We need 400 feet a year for the skid ends of a 17.6 kg drone. Each skid is a straight metal tube, 16 mm outside and 14 mm inside, sawn square. Measure from the tube's axis: the ground lies 18 mm below it as the feet first touch, before they take any weight. The last 140 mm of tube is free of other fittings.

The foot is the landing spring. At a 0.4 m/s touchdown it takes up to 190 N. Further in, the skid's fittings have an 11 mm radius, so the tube may sink 7 mm before they strike. The foot also covers the sharp tube end and must not creep off in flight. It sees sun, rain and rough concrete, and a technician should be able to change it by hand.

The foot has to be soft, weatherproof and held by its own stretch, so it is moulded in EPDM. The bore is 15.2 mm on a 16 mm tube and grips over 54 mm without adhesive. A 4 mm closed end stops the tube and covers its edge.

The outside is concentric with the bore. At its widest, 36 mm, that leaves 10.4 mm of rubber all round the bore to compress. The underside reaches 18 mm from the axis, as the ride height asks, whichever way the foot turns.

An outside of 28 mm, set 4 mm off the bore's axis, would also reach 18 mm and save about 18 g of rubber, but such a foot can turn on the tube. In a sideways touchdown, rough concrete drags it with 0.7 x 190 N = 133 N, still 11 mm from the axis when the tube has sunk by 7 mm, or 1.5 N m; a wet tube, at a friction of 0.3, holds 0.3 x 190 N at 8 mm, or 0.5 N m, and the stretch adds only about 0.4 N m. Turned over, it would reach 10 mm from the axis, and the 11 mm fittings would strike first. The concentric foot's thicker wall grips harder, so a technician wets the tube and twists the foot on.

The body tapers to 19 mm at the mouth. The widest ring lies 44 mm from the mouth, and both sides fall away from it, so a two-part mould can part there. The end is rounded by 4 mm. The spring rate needs a drop test.

CAD program (FreeCAD, mm):

```python
"""Skid foot. Along Z from its mouth, and round, so that it stands alike at any angle."""

import FreeCAD as App
import Part
from FreeCAD import Vector

RUBBER_GRIP = 0.8  # the bore is this much smaller than the tube
SKID_D = 16
FOOT_D = 36  # twice the ride height, as the foot can turn on its tube
FOOT_L = 58
FOOT_GRIP = 54
FOOT_BELT = 44


def posts(spots, d, z0, z1):
    """Upright bosses or holes."""
    return [Part.makeCylinder(d / 2, z1 - z0, Vector(x, y, z0)) for x, y in spots]


rings = [(SKID_D / 2 + 1.5, 0), (FOOT_D / 2 - 0.4, FOOT_BELT - 10), (FOOT_D / 2, FOOT_BELT), (FOOT_D / 2 - 0.4, FOOT_L)]
cones = [Part.makeCone(r0, r1, z1 - z0, Vector(0, 0, z0)) for (r0, z0), (r1, z1) in zip(rings, rings[1:])]
p = cones[0].multiFuse(cones[1:]).removeSplitter()
p = p.makeFillet(4, [e for e in p.Edges if e.CenterOfMass.z > FOOT_L - 0.01])
p = p.cut(posts([(0, 0)], SKID_D - RUBBER_GRIP, 0, FOOT_GRIP))

result = p
Part.show(result)
```
